A two-pole plug-in relay needs a terminal that carries one fixed contact and plugs into the socket. Heights are from the socket's face: the blade, 4.75 x 0.51 mm, reaches 7.14 down; a floor of glass-filled PBT lies from 1.56 to 3.86 up, with a slot of 5.75 x 0.45 mm; and a contact rivet with a 2.4 mm shank and 4.76 mm head sits 9.86 up, with nothing allowed above 14. It carries 10 A, stands an 80 N push and a 98 N pull on the blade, and takes 0.36 N sideways at the contact, whose position is set by bending the terminal. The blade must also accept a soldered wire, our dies can't coin edges, and we need 2,000,000 a year.

The blade fixes the sheet at 0.51 mm, so the whole terminal is one flat stamping in C260 brass, tinned. Brass conducts well and bends without cracking when the contact is set.

Shoulders 7.9 mm wide stand on the floor and take the pull. For the push, a tongue 2.2 mm wide is lanced out under the floor once the terminal is in place; 80 N on its end presses the floor with 71 MPa. The end stands 0.6 mm off the sheet's middle, so the push also bends the tongue's root with 48 N·mm. In half-hard brass, which yields near 360 MPa, the root begins to give at about 28 N·mm and folds at about 50, so the tongue as drawn takes a set and has almost nothing to spare. It must be 3 mm wide before the lancing tool is made: the root then still begins to give at about 40 N·mm, but folds only at about 69, so the push leaves a set of less than 0.01 mm. The sheet is 0.06 mm thicker than the slot, which keeps the post from rocking.

Above the floor the post is 6.5 mm wide with a round top, which leaves 2 mm of brass round the rivet hole. At 6 mm high it has a stiffness of about 110 N/mm, so 0.36 N moves the contact only 0.003 mm.

The blade's tip is bevelled 1.1 mm in outline, since its edges can't be coined, and a 2 mm hole takes the wire.

The model, in OpenSCAD:

```openscad
// Contact terminal. Heights are from the blade's tip, 7.14 below the socket's face.

$fn = 96;

CORNER_R = 0.3;
BLADE_W = 4.75;
BLADE_T = 0.51;
BLADE_L = 7.14;
BLADE_CHAMFER = 1.1;  // the tips' edges are only tumbled, not coined
BLADE_HOLE = 2;
BLADE_HOLE_Z = 3.6;
ROOT_W = 5.6;
POST_W = 6.5;
SHOULDER_W = 7.9;
SHOULDER_H = 1.5;
LANCE_W = 2.2;
LANCE_L = 1.4;
LANCE_OUT = 0.6;
UNDER_Z = 8.7;
FLOOR_Z = 11;
CONTACT_Z = 17;
SHANK_D = 2.4;
eps = 0.01;

module blade() {
    polygon([
        [-BLADE_W / 2 + BLADE_CHAMFER, 0],
        [BLADE_W / 2 - BLADE_CHAMFER, 0],
        [BLADE_W / 2, BLADE_CHAMFER],
        [BLADE_W / 2, BLADE_L + eps],
        [-BLADE_W / 2, BLADE_L + eps],
        [-BLADE_W / 2, BLADE_CHAMFER]
    ]);
}

module rounded_plate(w, h) {
    offset(r = CORNER_R)
        offset(delta = -CORNER_R)
            translate([-w / 2, 0])
                square([w, h]);
}

// The root's upper corners lie inside the shoulder.
module root() {
    translate([0, BLADE_L])
        rounded_plate(ROOT_W, FLOOR_Z - BLADE_L + CORNER_R);
}

module shoulder() {
    translate([0, FLOOR_Z])
        rounded_plate(SHOULDER_W, SHOULDER_H);
}

module post() {
    translate([-POST_W / 2, FLOOR_Z])
        square([POST_W, CONTACT_Z - FLOOR_Z]);
    translate([0, CONTACT_Z])
        circle(d = POST_W);
}

module holes() {
    translate([0, BLADE_HOLE_Z])
        circle(d = BLADE_HOLE);
    translate([0, CONTACT_Z])
        circle(d = SHANK_D);
}

// A terminal as stamped, from the blade's tip upward. It ends in a post.
module terminal() {
    rotate([90, 0, 0])
        linear_extrude(height = BLADE_T, center = true)
            difference() {
                union() {
                    blade();
                    root();
                    shoulder();
                    post();
                }
                holes();
            }
}

// The opening that the lance leaves in the blade.
module window() {
    translate([-LANCE_W / 2, -BLADE_T / 2 - eps, UNDER_Z - LANCE_L])
        cube([LANCE_W, BLADE_T + 2 * eps, LANCE_L]);
}

// The lance's strip of metal, its upper end bent out of the blade by out.
module lance(out) {
    translate([0, -BLADE_T / 2, UNDER_Z - LANCE_L])
        rotate([90, 0, 90])
            linear_extrude(height = LANCE_W, center = true)
                polygon([[0, 0], [BLADE_T, 0], [BLADE_T + out, LANCE_L], [out, LANCE_L]]);
}

union() {
    difference() {
        terminal();
        window();
    }
    lance(LANCE_OUT);
}
```
